The canister is a tube, 125 mm outside and 122.6 mm inside, filled with 6 kg of salt powder. Gas drives a piston along it and the powder leaves at the rear within 3 seconds. You design the rear end piece.

It must let the powder out without jamming, stop the 121.8 mm piston, whose head has a 1 mm chamfer, and hang the canister in its rack. Datum: the tube's rear end and axis. The rack's plate lies against that plane. It has a 126 mm hole, through which the tube slides in from behind, and three M4 threads on a 137 mm circle, 120° apart. The screw heads are 7.6 mm across. A card disc of 128 mm closes the outlet from outside.

At the end of its stroke the piston presses with about 830 N. Salt and damp attack everything here. 40 a year.

Powder bridges wherever its way narrows, so I leave out any nozzle. The bore is 116 mm, against 122.6 mm in the tube, just enough of a step to catch the piston.

The spigot goes 12 mm into the tube at 122.3 mm diameter, with room for adhesive. Its end is the piston's stop. After a 1 mm chamfer, a ring from 116 to 120.3 mm remains, but the piston's flat face ends at 119.8 mm. They meet on 700 mm², so 830 N presses with about 1.2 MPa. The bond round the spigot sees 0.2 MPa.

The flange is 4 mm thick and 146 mm across. It rests on the rack's plate, and its three 4.5 mm holes leave 2.2 mm at the edge. The screw heads clear the card by 0.7 mm.

All of it is round, so it is turned from thick 6061 tube, which wastes far less than solid bar. The holes follow in a jig, and paint keeps the salt off.

The part in CadQuery (millimetres):

```python
"""Canister cap. Open over the whole bore, so that the powder can't jam; its spigot stops the piston."""

import cadquery as cq

GLUE = 0.15
CLEAR = {3: 3.4, 4: 4.5, 5: 5.5, 6: 6.6, 8: 9.0}
CANISTER_D = 125
CANISTER_WALL = 1.2
CANISTER_FLANGE = 146
CANISTER_BOLTS = 137
NOZZLE_BORE = 116
CAP_T = 4
CAP_SPIGOT = 12

CAP_FIT = CANISTER_D - 2 * CANISTER_WALL - 2 * GLUE

cap = (
    cq.Workplane("XY")
    .circle(CANISTER_FLANGE / 2)
    .extrude(CAP_T)
    .faces("<Z")
    .workplane()
    .circle(CAP_FIT / 2)
    .extrude(CAP_SPIGOT)
    .faces("<Z")
    .edges()
    .chamfer(1)
    .faces(">Z")
    .workplane()
    .hole(NOZZLE_BORE)
    .faces(">Z")
    .workplane()
    .polarArray(CANISTER_BOLTS / 2, 60, 360, 3)
    .hole(CLEAR[4])
)

result = cap
```
